In the reduction train of a pump's gear motor, one compound gear takes the drive from an 11-tooth pinion and passes it to a 31-tooth wheel. Heights count from the plate that carries the pins.

- Pin: fixed, hardened, 2.0 mm; the cover is 10.0 mm up
- Driving pinion: module 0.5, shift +0.35, 10.0 mm away, 4.8 to 8.0 mm up
- Driven wheel: module 0.6, shift -0.35, 12.6 mm away, 1.6 to 4.8 mm up
- Pressure angle 20°; reduction from the driving pinion 29:11
- To clear: a 15.3 mm wheel on the driving axis, 8.0 to 9.4 mm up, and a 9.4 mm pinion on the driven axis, above 4.8 mm
- End float: 0.3 mm
- Torque: 46 N mm, about twice that when the output is blocked
- Speed: 27 to 32 rpm
- Greased for life, at about 80 °C
- 300,000 a year

The torque decides the material. On the 11-tooth pinion's 3.3 mm pitch radius it gives 46 / 3.3 = 14 N. Over 3.2 mm of mesh at module 0.6 that is 7.3 MPa, or about 36 MPa at the root with a form factor of 0.2. Glass-filled PBT can be moulded cheaply at this volume and should just carry it. Friction brings the stress close to the warm fatigue limit, so a life test must confirm it.

The 29-tooth wheel's tips pass the driven axis's pinion at 0.3 mm. The wheel is 2.4 mm thick, which leaves 0.4 mm to the wheels above and below, more than the float. The pinion's shift of +0.35 practically removes the undercut on 11 teeth.

The hubs are 3.8 mm across, so the upper one clears the driving axis's wheel by 0.4 mm. They end at 0 and 9.7 mm, which sets the float. The gate sits in a notch 0.4 mm below the top thrust face, so its pip cannot rub. The 2.1 mm bore runs directly on the pin.

The part in CadQuery (millimetres):

```python
"""Third gear."""

from math import acos, cos, degrees, pi, radians, sin, tan
import cadquery as cq


def polar(r, angle):
    return (r * cos(radians(angle)), r * sin(radians(angle)))


SHEET = 1.0
PLATE_Z = 12.0
DECK_Z = PLATE_Z + SHEET
DRAFT = 0.6
COVER_Z = 23.0
MESHES = [(0.4, 13, 40), (0.4, 16, 37), (0.5, 11, 29), (0.6, 11, 31), (0.6, 13, 30)]  # module, pinion, wheel
PRESSURE_ANGLE, SHIFT, BACKLASH = radians(20), 0.35, 0.2  # shift and backlash in modules
PINION_Z = [(1.1, 3.7), (3.3, 9.5), (4.8, 8.0), (1.5, 5.2), (4.8, 9.5)]  # above the pole plate
WHEEL_Z = [(1.7, 3.3), (8.0, 9.4), (5.2, 7.6), (1.6, 4.8), (5.7, 9.2)]
END_FLOAT = 0.3
GEAR_PLAY = 0.1
HUB_R = 1.9
HUB_TOP = COVER_Z - DECK_Z - END_FLOAT
GATE_W, GATE_SINK = 1.4, 0.4  # a notch in the upper hub keeps the gate's pip under the thrust face
PIN_D = 2.0


def gear_outline(module, teeth, shift, z):
    """Involute teeth with round roots, the first tooth on +x."""
    pitch = module * teeth / 2
    base, tip, root = pitch * cos(PRESSURE_ANGLE), pitch + module * (1 + shift), pitch - module * (1.25 - shift)

    def half_angle(r):
        roll = acos(min(1, base / r))
        at_pitch = (pi / 2 + 2 * shift * tan(PRESSURE_ANGLE) - BACKLASH / 2) / teeth
        return degrees(at_pitch + tan(PRESSURE_ANGLE) - PRESSURE_ANGLE - tan(roll) + roll)

    foot = root + 0.25 * module
    radii = [foot + (tip - foot) * k / 4 for k in range(5)]
    step = 360 / teeth
    outline = cq.Workplane("XY", origin=(0, 0, z)).moveTo(*polar(foot, -half_angle(foot)))
    for k in range(teeth):
        rising = [polar(r, k * step - half_angle(r)) for r in radii]
        falling = [polar(r, k * step + half_angle(r)) for r in radii[::-1]]
        outline = (
            outline.spline(rising[1:], includeCurrent=True)
            .lineTo(*falling[0])
            .spline(falling[1:], includeCurrent=True)
            .threePointArc(polar(root, (k + 0.5) * step), polar(foot, (k + 1) * step - half_angle(foot)))
        )
    return outline.close()


def pinion(mesh):
    low, high = PINION_Z[mesh]
    return gear_outline(MESHES[mesh][0], MESHES[mesh][1], SHIFT, low).extrude(high - low)


def wheel(mesh):
    low, high = WHEEL_Z[mesh]
    return gear_outline(MESHES[mesh][0], MESHES[mesh][2], -SHIFT, low).extrude(high - low)


stage = 3
foot = 0

bottom = min(WHEEL_Z[stage - 1][0], PINION_Z[stage][0])
top = max(WHEEL_Z[stage - 1][1], PINION_Z[stage][1])
gear = wheel(stage - 1).union(pinion(stage))
for start, end in ((bottom, foot), (top, HUB_TOP)):
    hub = cq.Workplane("XY", origin=(0, 0, start)).circle(HUB_R).extrude(end - start, taper=DRAFT)
    gear = gear.union(hub)

notch = cq.Workplane("XY", origin=(HUB_R / 2, 0, HUB_TOP)).rect(HUB_R, GATE_W).extrude(-GATE_SINK)
bore = cq.Workplane("XY").circle((PIN_D + GEAR_PLAY) / 2).extrude(HUB_TOP)

result = gear.cut(notch).cut(bore)
```
